A floor robot's two driving wheels sit in a round cup that swivels under the body. This part closes the cup from below. Datum: swivel axis, floor at z = 0, axle along x; sizes in mm.

- Cup: 55 outside, 52.4 inside at its rim, rim at z = 4.9. It turns in a 57 well.
- Wheels: 26 across, 5 wide, at x = ±15, and they must reach the floor.
- Axle: 3.0 across at z = 13, in ribs at x = ±10.5 whose slots open downward at z = 11.3. It must stay in them when the robot is lifted, yet run free on the floor.
- The cup has two bosses for 2.6 × 8 self-tapping screws at (0, ±18.5), faces at z = 17.
- Keep 3 off the floor, with nothing projecting that could scratch it.
- Hair gets in, so the user must be able to open it.
- 200,000 a year.

With the robot standing, the axle pushes up into the cup, so this cover carries only the weight of the wheels and axle when someone lifts it. A 1.4 mm ABS moulding is enough.

Its underside is at z = 3.5 mm, with a sloped edge. A lip of 52 mm rises inside the cup's rim with 0.2 mm all round and centres it.

Each wheel has a window of 7 × 23 mm. At the cover's inner face the wheel's chord is 20.3 mm, so there is 1.3 mm at each end and 1 mm at each side: room to turn, but little for hair.

Two upright ribs close the mouths of the axle's slots. They end at z = 11.3 mm, 0.2 mm under the axle, so they don't rub in normal running.

The bosses sit high, at z = 17 mm, so hollow posts rise to meet them. The screw heads sit deep inside these, away from the floor, and two screws open the cover.

CAD program (build123d, mm):

```python
"""Turret cover."""

import math
from build123d import *

RIB_DRAFT = 0.6  # ribs, bosses and bores
WALL = 1.4  # the cover's floor, and the posts' ends under the bosses
LEAD_IN = 0.3
CLEAR_D = 2.9
WELL_D = 5.8
BASE_Z = 7
TURRET_D = 55
TURRET_Z = 3.5
TURRET_FOOT = TURRET_Z + WALL
TURRET_SCREW_Y, TURRET_BOSS_Z = 18.5, 17
BEARING_X, BEARING_T, BEARING_Z = 10.5, 1.7, 11.3
WHEEL_D = 26
TYRE_W = 5
TRACK = 30


def lean(height, draft=RIB_DRAFT):
    """How far a drafted face moves over that height."""
    return abs(height) * math.tan(math.radians(draft))


def turned(*profile):
    """The solid that an outline of (radius, z) sweeps round the z axis."""
    return Solid.revolve(Face(Wire.make_polygon([(r, 0, z) for r, z in profile])), 360, Axis.Z)


def post(d, start, end, draft=RIB_DRAFT):
    """A round post or bore, d across at z = start, that widens by its draft toward z = end."""
    return turned((0, start), (d / 2, start), (d / 2 + lean(end - start, draft), end), (0, end))


def block(wide, long, root, tip, draft=RIB_DRAFT, at=(0, 0)):
    """A rib or pocket, wide x long at z = root, that narrows by its draft toward z = tip."""
    ends = [(root, 0), (tip, 2 * lean(tip - root, draft))]
    return Solid.make_loft([Wire.make_rect(wide - less, long - less, Plane.XY.offset(z)).translate(at) for z, less in ends], ruled=True)


def hollow_post(d, hollow_d, top, deep, under=BASE_Z):
    """A post on a floor whose underside is at z = under, and what is cored out of it from below up to deep under its top."""
    return post(d, top, under + 1), post(hollow_d, top - deep, under)


r, lip = TURRET_D / 2, TURRET_D / 2 - 1.5
with BuildPart() as cover:
    add(turned((0, TURRET_Z), (r - 1, TURRET_Z), (r, TURRET_FOOT - 0.6), (r, TURRET_FOOT), (lip, TURRET_FOOT),
               (lip - LEAD_IN, TURRET_FOOT + 1.5), (lip - 1.2, TURRET_FOOT + 1.5), (lip - 1.3, TURRET_FOOT), (0, TURRET_FOOT)))
    for side in (-1, 1):
        add(block(BEARING_T - 0.2, 8, TURRET_FOOT, BEARING_Z, at=(side * BEARING_X, 0)))  # closes the axle's slot
        with BuildSketch(Plane.XY.offset(TURRET_Z)):
            with Locations((side * TRACK / 2, 0)):
                RectangleRounded(TYRE_W + 2, WHEEL_D - 3, 1)
        extrude(amount=WALL, mode=Mode.SUBTRACT)
    with Locations((0, -TURRET_SCREW_Y), (0, TURRET_SCREW_Y)):
        solid, hollow = hollow_post(WELL_D + 2.6, WELL_D, TURRET_BOSS_Z, WALL, TURRET_Z)
        add(solid)
        add([hollow, post(CLEAR_D, TURRET_BOSS_Z - WALL, TURRET_BOSS_Z)], mode=Mode.SUBTRACT)

result = cover.part
```
